This plate stands up the back of a walking exoskeleton. It takes the hips' torque to the shoulder straps and carries the electronics. Positions are (right, up) in mm from the electronics box's middle, seen from behind.

- Waist beam, behind the plate's foot: M5 screws from the front at (±45,-193) and (±45,-173).
- Shoulder straps: M5 screws from the front at (±70,163). Together they pull forward with 385 N.
- Fixed from behind with M4: box (±108,-118), (±108,116); battery clamp (-45,-118), (-5,-118), (-45,-18), (-5,-18); computer (-91,-1), (-21,-1), (-91,101), (-21,101); contactor (86,-92), (86,-38).
- With M3: power board (11,-4), (105,-4), (11,96), (105,96); battery posts (-110,-83), (-110,-53), (60,-83), (60,-53); resistor (52,102.8), (92,124.2).
- No nuts on the wearer's side, where a pad is glued.
- Width up to 260. Two a year.

Twenty-four screws and studs arrive from behind and nuts are ruled out in front, so the plate itself holds the threads. That suits a flat 6061-T6 blank, laser cut, then drilled and tapped, with no bends. The tapping holes, 2.5 to 4.2 mm, are too narrow to laser cleanly through 10 mm.

The strap pull makes it a cantilever from the waist beam. I cut five windows to save mass, and the largest leaves 100 mm of the 240 mm width. There the moment is 385 × 0.257 = 99 N m. With 10 mm of thickness that is 99,000 / (100 × 10² / 6) = 59 MPa, far below yield. The upper pair leaves 56 mm under 54 N m, for about the same stress. Stiffness is the real reason for 10 mm: a 6 mm plate would bend 4.6 times as far, and the straps would feel slack at each step.

The windows lie between the fixings, so every thread has metal round it. The outline narrows to the beam's screws at the foot and to the strap screws at the top.

CAD program (CadQuery, mm):

```python
"""Back plate."""

import cadquery as cq

LEFT, RIGHT = 1, -1
SIDES = {LEFT: "left", RIGHT: "right"}
BEAM_Z = 982
BEAM_H = 40
BACK_W, BACK_T, BACK_TOP, STRAP_ANCHOR = 240, 10, 1345, (70, 1328)  # the plate takes both hips' torque to the trunk
BACK_SCREWS = [(x, z) for x in (-45, 45) for z in (-10, 10)]
BACK_WINDOWS = [(-56, 50, 100, 80), (58, 46, 84, 84), (-25, -68, 140, 76), (0, 139, 96, 54), (0, -143, 70, 26)]  # x, y, width, height
BOX_Z = 1165
BOX_H = 290
BOX_SCREWS = [(x, y) for x in (-108, 108) for y in (-118, 116)]
BATTERY = (-25, -68)
BATTERY_SIZE = (160, 75, 50)
BATTERY_PAD_FITTED = 2
BATTERY_POSTS = [(BATTERY[0] + way * (BATTERY_SIZE[0] / 2 + BATTERY_PAD_FITTED + 3), BATTERY[1] + y) for way in (-1, 1) for y in (-15, 15)]
CLAMP_SCREWS = [(BATTERY[0] + x, BATTERY[1] + y) for x in (-20, 20) for y in (-50, 50)]
CONTACTOR = (86, -65)
CONTACTOR_EARS = (-27, 27)
COMPUTER = (-56, 50)
COMPUTER_EARS = [(x, y) for x in (-35, 35) for y in (-51, 51)]
POWER_BOARD = (58, 46)
RESISTOR = (72, 113.5)
RESISTOR_EARS = [(-20, -10.7), (20, 10.7)]
POWER_HOLES = [(x, y) for x in (-47, 47) for y in (-50, 50)]
CLEAR = {3: 3.4, 4: 4.5, 5: 5.5, 6: 6.6, 8: 9}


def shifted(points, by):
    return [(x + by[0], y + by[1]) for x, y in points]


POWER_POSTS = shifted(POWER_HOLES, POWER_BOARD)
BOX_TAPS = {4: BOX_SCREWS + CLAMP_SCREWS + shifted(COMPUTER_EARS, COMPUTER) + shifted([(0, y) for y in CONTACTOR_EARS], CONTACTOR),
            3: POWER_POSTS + BATTERY_POSTS + shifted(RESISTOR_EARS, RESISTOR)}

STRAP_ANCHORS = [(side * STRAP_ANCHOR[0], STRAP_ANCHOR[1] - BOX_Z) for side in SIDES]
BACK_BOLTS = shifted(BACK_SCREWS, (0, BEAM_Z - BOX_Z))

low, high, w = BEAM_Z - BEAM_H / 2 - BOX_Z, BACK_TOP - BOX_Z, BACK_W / 2
half = [(65, low), (w, 15 - BOX_H / 2), (w, BOX_H / 2 - 17), (STRAP_ANCHOR[0] + 20, high)]
plate = (
    cq.Workplane("XY")
    .polyline(half + [(-x, y) for x, y in reversed(half)])
    .close()
    .extrude(-BACK_T)
    .edges("|Z").edges("<X or >X").fillet(20)
    .edges("|Z").edges("<Y").fillet(8)
    .edges("|Z").edges(">Y").fillet(12)
)
for x, y, width, height in BACK_WINDOWS:
    window = cq.Workplane("XY").center(x, y).rect(width, height).extrude(-BACK_T).edges("|Z").fillet(12)
    plate = plate.cut(window)

plate = plate.pushPoints(BACK_BOLTS).hole(CLEAR[5])
plate = plate.pushPoints(STRAP_ANCHORS).hole(5)
for d, points in BOX_TAPS.items():
    plate = plate.pushPoints(points).hole(d)

result = plate
```
